Wanted: 2,400 a year of the ring that sits between an eccentric and the taper bearing beside it, six to a reducer.

The eccentric's end face is zero, and the bearing cone's back is at 2.5 mm. The eccentric is 45 mm in diameter and stands 2.5 mm off the shaft's axis. Around it runs a roller cage, 50 to 60 mm in diameter on the eccentric's centre, which must be kept from wandering towards the bearing.

The ring has to pass over a journal of 30.015 mm. It then lies over a 28.4 mm relief. The bore around it is 61.96 mm and stands still while the ring turns with the shaft.

About 13 kN of bearing thrust passes through. The cage rubs on the face, in grease, at up to 870 r/min.

The cage slides on one face, and the bearing's position depends on the thickness. So the ring is cut from C45 sheet, hardened to 52 HRC and ground on both faces to 2.5 mm.

The 30.5 mm bore passes over the journal with about 0.5 mm to spare on the diameter. Over the relief it could lie 1 mm off centre, so it is centred while the cone is pressed on, which then clamps it against the eccentric.

The outside diameter has to serve two neighbours. Towards the throw, the cage's inner edge lies 25 + 2.5 = 27.5 mm from the shaft's axis, so a centred washer must be over 55 mm across to reach it everywhere. The surrounding bore allows less than 62 mm. At 57 mm the centred washer overlaps the cage by 1 mm at the narrowest place and keeps 2.5 mm from the wall.

The part in CadQuery (millimetres):

```python
"""Crank washer."""

import cadquery as cq

TAPER_BORE = 30
WASHER_D, WASHER_T = 57, 2.5
WASHER_PLAY = 0.5

washer = (
    cq.Workplane("XY")
    .circle(WASHER_D / 2)
    .circle((TAPER_BORE + WASHER_PLAY) / 2)
    .extrude(WASHER_T)
)

result = washer
```
